- Joins a plate to a payload rail under a drone. The same part serves above the rails, under the body, and below them, on the payload plate.
- Datum: the plate's face, at its 3.4 mm screw hole.
- Rail: carbon tube, 10 outside, ground to h8, wall 1. Its axis lies 14 from the plate and 9 to one side of the hole.
- The two plates face each other 28 apart.
- Worst load: 35 N away from the plate.
- The rail must slide when loosened, for balancing.
- 480 a year, so few screws and few set-ups.

With eight on every aircraft, one screw should do both jobs. It passes a 3.2 mm hole in the lower jaw, crosses a 1.2 mm slit at the height of the rail's axis and threads into the upper jaw. Tightening it pulls the clamp to the plate and closes it on the rail in the same turn.

The profile is 20.5 mm long and 21.5 mm high, which leaves 6.5 mm to the opposite plate. The bore is reamed to 10.05 mm, so a loosened rail slides. The thinnest wall beside it is about 2.4 mm, and 35 N hardly loads that. The thread is 6.9 mm long, more than twice its diameter.

All of this lies in one plane, so the clamp is profiled and reamed from 6061 bar, 8 mm thick, and then drilled, tapped and slit.

The model, in CadQuery:

```python
"""Rail clamp. Its one screw holds it to a plate at z = 0 and draws it shut on the rail."""

import cadquery as cq

PINCH_CLEAR = 3.2
SLIT = 1.2
RAIL_D = 10
RAIL_DROP = 14
RAIL_OFFSET = 9
HANGER_T = 8
HANGER_H = 21.5
HANGER_BACK = 4
HANGER_FRONT = 16.5
RAIL_SEAT = RAIL_D + 0.05

hanger = (
    cq.Workplane("XY", origin=(-HANGER_BACK, 0, 0))
    .box(HANGER_BACK + HANGER_FRONT, HANGER_T, HANGER_H, centered=(False, True, False))
    .edges("|Y exc (>X and >Z)")
    .fillet(1)
    .edges("|Y and (>X and >Z)")
    .fillet(7)
)

rail = (
    cq.Workplane("XZ")
    .center(RAIL_OFFSET, RAIL_DROP)
    .circle(RAIL_SEAT / 2)
    .extrude(HANGER_T, both=True)
)
slit = cq.Workplane("XY", origin=(-HANGER_BACK, 0, RAIL_DROP)).box(
    HANGER_BACK + RAIL_OFFSET, 2 * HANGER_T, SLIT, centered=(False, True, True)
)
clearance = cq.Workplane("XY").circle(PINCH_CLEAR / 2).extrude(RAIL_DROP)
thread = (
    cq.Workplane("XY")
    .workplane(offset=RAIL_DROP)
    .circle(3 / 2)
    .extrude(HANGER_H - RAIL_DROP)
)

result = hanger.cut(rail).cut(slit).cut(clearance).cut(thread)
```
